Body of a motor's optical encoder: it carries two bearings and the sensor parts, and hangs on a flat flexure. Datum: the flexure's rear face, on the axis; z rearward, mm and degrees.

- Flexure: M2 x 4 screws at (0, ±18), driven from the front through its 0.3 thickness, opening 24 across. Its frame must move freely.
- Bearings: two of 12 x 18 x 4, parted by a 0.3 shim, from z -4.3 to 4, bonded in.
- A fixed wall lies at z -6.3.
- Detector board: underside at z 4, M2 screws at radius 18.9, 232 and 336 degrees, in 2.5 holes that let it shift 0.25 for alignment. Bare tracks underneath between radius 10 and 20, 248 to 326 degrees. Nine pins stick out 0.5 at radius 17.3, centred on 303 degrees, pitch 1.27.
- Emitter holder: also at z 4, M2 screws at (±18.9, 0), 1.5 pegs at radius 21, 45 and 135 degrees.
- Flexure's foot screws at (±23.7, 0), heads 4 across, are driven from behind.
- Room: 51 across. 112 °C; 20,000 a year.

The shape is a flange with a bearing boss, recesses and pads, so I die-cast it in A380 and machine the top face, the bearing bore and the holes.

One bore of 18.02 mm takes both bearings, so they are in line; the 0.02 mm is for adhesive. A lip 1 mm thick stops the first bearing. The boss is 22 mm across, passes the flexure with 1 mm all round, and ends 1 mm short of the wall.

The flange is 46 mm across and 3 mm thick, enough thread for M2. Two flats bring it to 42.6 mm, so a driver passes to the foot screws. Pads 1 mm high hold the flange off the flexure's moving frame.

The base is bare metal under a live board. A recess 0.5 mm deep keeps it off the tracks, and a slot 1.5 mm deep clears the soldered pins. The recess runs from the bearing bore out to radius 20.5 mm, and from 245 to 329 degrees. If it began at radius 9.9 mm and were only 1 degree wider than the track field at each side, its 1 mm corners would leave metal under the corners of the field, by up to 0.2 mm, and its inner edge would have 0.1 mm to spare where the board can shift 0.25 mm. Now the base stays at least 0.25 mm outside the field at full shift. The recess opens into the bore because a rim between them would be only 0.5 mm wide. The second bearing still has 3.5 mm of its 4 mm seated there, and its ring stays 0.75 mm clear of the track field at full shift.

The flexure's screw at (0, -18) also comes up in this recess and, at 4 mm long, ends only 0.3 mm under the tracks. I ask the flexure's designer for M2 x 3 screws, in both places so that they can't be mixed up. They end 1.3 mm under the board and still have 2.7 mm in the thread. The peg holes are 1.6 mm, so the holder drops in and stays located.

CAD program (CadQuery, mm):

```python
"""Encoder base. The origin is on the axis at the boss's front end, 5.3 ahead of the flexure's rear face; z runs rearward."""

from math import cos, radians, sin
import cadquery as cq

COVER_X = -102.5
CAST_R = 0.5
SPIGOT_L = 3
ENCODER_BEARING = (12, 18, 4)
BOND_LINE = 0.02
BASE_X, BASE_D, BASE_FLATS, BASE_BOSS_D, BASE_FLANGE_T, BASE_LIP = -100.5, 46, 42.6, 22, 3, 1
SHIM_T = 0.3
BASE_L = BASE_LIP + 2 * ENCODER_BEARING[2] + SHIM_T
LEAF_X = COVER_X - SPIGOT_L
LEAF_T = 0.3
LEAF_SCREW_R = 18
LEAF_EYE_R = 2
BASE_PAD_Z = BASE_X - LEAF_X + LEAF_T
HOLDER_SCREW_R = 18.9
PEG_D = 1.5
PEG_R = 21
PEG_ANGLES = (45, 135)
DETECTOR_SCREWS = (232, 336)
COPPER_RECESS_R, COPPER_RECESS_ARC, COPPER_RECESS = (7.5, 20.5), (245, 329), 0.5  # starts inside the bearing bore, so that no rim is left
LINK_R = 17.3
LINK_ANGLE = 303


def polar(r, angle):
    return r * cos(radians(angle)), r * sin(radians(angle))


def revolved(points):
    """A closed outline of (radius, z) points, turned about the z axis."""
    return cq.Workplane("XZ").polyline(points).close().revolve(360, (0, 0, 0), (0, 1, 0))


def sector(inner, outer, start, end, corner):
    wedge = [(0, 0), *[polar(2 * outer, angle) for angle in (start, (start + end) / 2, end)], (0, 0)]
    return cq.Sketch().circle(outer).circle(inner, mode="s").polygon(wedge, mode="i").vertices().fillet(corner)


HOLDER_SCREWS = [(HOLDER_SCREW_R, 0), (-HOLDER_SCREW_R, 0)]
LEAF_SCREWS = [(0, LEAF_SCREW_R), (0, -LEAF_SCREW_R)]
BOARD_SCREWS = [polar(HOLDER_SCREW_R, angle) for angle in DETECTOR_SCREWS]  # outside the encoder's glass disc, 33 across, so that the detector board can be aligned with the disc in place
PEGS = [polar(PEG_R, angle) for angle in PEG_ANGLES]
BASE_SEAT_D = ENCODER_BEARING[1] + BOND_LINE
BASE_BORE = [(BASE_SEAT_D / 2 + 0.3, BASE_L), (BASE_SEAT_D / 2, BASE_L - 0.3), (BASE_SEAT_D / 2, BASE_LIP), (8.1, BASE_LIP), (8, 0)]


def encoder_plan():
    """Round, with two flats that let a driver pass to the leaf's feet."""
    return cq.Sketch().circle(BASE_D / 2).rect(BASE_FLATS, 2 * BASE_D, mode="i")


def encoder_base_body():
    under = BASE_L - BASE_FLANGE_T
    rear = cq.Workplane("XY", origin=(0, 0, BASE_L))
    flange = (
        rear.placeSketch(encoder_plan())
        .extrude(-BASE_FLANGE_T, taper=2.5)
        .faces("<Z").edges().fillet(CAST_R)
    )
    boss = (
        revolved([(0, 0), (BASE_BOSS_D / 2 - 0.2, 0), (BASE_BOSS_D / 2, under), (BASE_BOSS_D / 2 + 2, under), (0, BASE_L)])
        .edges("%CIRCLE").edges(cq.selectors.RadiusNthSelector(1)).fillet(0.8)
        .edges("%CIRCLE").edges("<Z").fillet(CAST_R)
    )
    bore = revolved([(0, BASE_L), *BASE_BORE, (0, 0)])
    pads = (
        cq.Workplane("XY", origin=(0, 0, BASE_PAD_Z))
        .pushPoints(LEAF_SCREWS)
        .circle(LEAF_EYE_R)
        .extrude(under - BASE_PAD_Z, taper=-8)
    )
    # clears the solder joints of the board link
    link = rear.pushPoints([polar(LINK_R, LINK_ANGLE)]).slot2D(13.4, 3, LINK_ANGLE + 90).extrude(-1.5, taper=8)
    # clears the tracks and vias under the detector board, wherever it is shifted
    copper = rear.placeSketch(sector(*COPPER_RECESS_R, *COPPER_RECESS_ARC, 1)).extrude(-COPPER_RECESS, taper=8)
    return flange.union(boss).cut(bore).union(pads).cut(link).cut(copper)


screw_holes = (
    cq.Workplane("XY")
    .pushPoints(LEAF_SCREWS + HOLDER_SCREWS + BOARD_SCREWS)
    .circle(2 / 2)  # M2
    .extrude(BASE_L)
)
peg_holes = cq.Workplane("XY").pushPoints(PEGS).circle(PEG_D / 2 + 0.05).extrude(BASE_L)

result = encoder_base_body().cut(screw_holes).cut(peg_holes)
```
